Under each arm of a spraying drone hangs a motor controller, allowed 0.5 kg, and this part must hold it to the arm from above so that it neither slides nor turns. Taking the tube's axis and the controller's middle as datum, the tube is 45 mm across, and the controller's lid is 114 × 82 mm with 6 mm corners, cups the tube's lower half, ends 0.6 mm below the axis, and has pilot holes for 3.5 mm tapping screws 51 mm along and 36 mm to each side. Full thrust with an empty tank loads it with about 18 N, plus the rotor's vibration, out in sun and chemicals; 80,000 a year are wanted.

Gripping the tube between lid and saddle avoids drilling the arm, which is loaded in bending. The saddle is a half pipe with a flange, moulded in PA6-GF30 in a plain two-part tool.

- The half pipe is 2 mm thick and as long as the lid, 114 mm, which spreads the grip.
- The flange starts 0.6 mm above the tube's axis. With the lid's 0.6 mm below, a 1.2 mm gap stays open, so the screws squeeze the tube before the flanges can meet.
- The flange is 3 mm thick and follows the lid's outline. Four 4.5 mm holes take the 3.5 mm screws; a 13 mm screw leaves nearly 9 mm in the lid.
- Two cross ribs, 2.5 mm thick, stand 5.5 mm inboard of the screws. They tie the flange to the pipe, so that tightening doesn't just bend the flange down.

The part in FreeCAD (millimetres):

```python
"""Controller saddle."""

import math
import FreeCAD as App
import Part
from FreeCAD import Vector

CLEAR = {3: 3.4, 4: 4.5, 5: 5.5, 6: 6.6}
DRAFT = 1
CORE_DRAFT = 2
THREAD_DRAFT = 0.6
WALL = 2.5  # of the mouldings
FAR = 1000
TUBE_D = 45
CLAMP_GAP = 0.6
FAN_WALL = 2
ESC_LONG = 114
ESC_WIDE = 82
ESC_R = 6
ESC_SCREWS = (51, 36)
SIDES = (1, -1)


def tan(angle):
    return math.tan(math.radians(angle))


def oblong(length, width, r, z, inset=0):
    """The wire of an oblong with corner radius r at height z, set in all round by inset."""
    if not r:
        x, y = length / 2 - inset, width / 2 - inset
        return Part.makePolygon([Vector(x, y, z), Vector(-x, y, z), Vector(-x, -y, z), Vector(x, -y, z), Vector(x, y, z)])
    x, y = length / 2 - r, width / 2 - r
    centres = [(x, y), (-x, y), (-x, -y), (x, -y)]
    arcs = [
        Part.makeCircle(r - inset, Vector(cx, cy, z), Vector(0, 0, 1), 90 * k, 90 * k + 90)
        for k, (cx, cy) in enumerate(centres)
    ]
    edges = []
    for arc, following in zip(arcs, arcs[1:] + arcs[:1]):
        edges.append(arc)
        edges.append(Part.makeLine(arc.valueAt(arc.LastParameter), following.valueAt(following.FirstParameter)))
    return Part.Wire(edges)


def both_halves(half):
    """An outline from its half on +X."""
    return [*half, *((-x, y) for x, y in reversed(half))]


def four(x, y):
    return [(i * x, j * y) for i in SIDES for j in SIDES]


def pad(length, width, r, z0, z1, draft):
    """Extrudes an oblong from z0 to z1; it narrows by the draft on the way."""
    foot = oblong(length, width, r, z0)
    top = oblong(length, width, r, z1, (z1 - z0) * tan(draft))
    return Part.makeLoft([foot, top], True, True)


def posts(spots, d, z0, z1, draft):
    """Round bosses or cored holes, d across at z0; they narrow by the draft toward z1."""
    high = z1 - z0
    return [Part.makeCone(d / 2, d / 2 - high * tan(draft), high, Vector(x, y, z0)) for x, y in spots]


def disc(d, x0, x1):
    """A round along X."""
    cylinder = Part.makeCylinder(d / 2, x1 - x0)
    cylinder.Placement = App.Placement(Vector(x0, 0, 0), App.Rotation(Vector(0, 1, 0), 90))
    return cylinder


def half_pipe(d, length, z0):
    """Half a round along X beyond z0, with draft on its ends."""
    return disc(d, -length / 2, length / 2).common(pad(length, 2 * d, 0, z0, d, CORE_DRAFT))


SADDLE_TOP, SADDLE_RIB_X = CLAMP_GAP + 3, ESC_SCREWS[0] - 5.5
SADDLE_RIB = both_halves([(ESC_WIDE / 2 - 1, CLAMP_GAP), (ESC_WIDE / 2 - 1.2, SADDLE_TOP + 3), (10, TUBE_D / 2 - 1)])

# sketched in (y, z)
corners = [Vector(-FAR, y, z) for y, z in SADDLE_RIB]
rib_profile = Part.Face(Part.makePolygon(corners + corners[:1])).extrude(Vector(2 * FAR, 0, 0))
rib = pad(WALL, FAR, 0, CLAMP_GAP, TUBE_D / 2, THREAD_DRAFT).common(rib_profile)
ribs = [rib.translated(Vector(side * SADDLE_RIB_X, 0, 0)) for side in SIDES]

part = pad(ESC_LONG, ESC_WIDE, ESC_R, CLAMP_GAP, SADDLE_TOP, CORE_DRAFT)
part = part.multiFuse([half_pipe(TUBE_D + 2 * FAN_WALL, ESC_LONG, CLAMP_GAP), *ribs]).removeSplitter()
part = part.cut(disc(TUBE_D, -FAR, FAR))
part = part.cut(posts(four(*ESC_SCREWS), CLEAR[4], 0, SADDLE_TOP, -DRAFT))

result = part.removeSplitter()
Part.show(result)
```
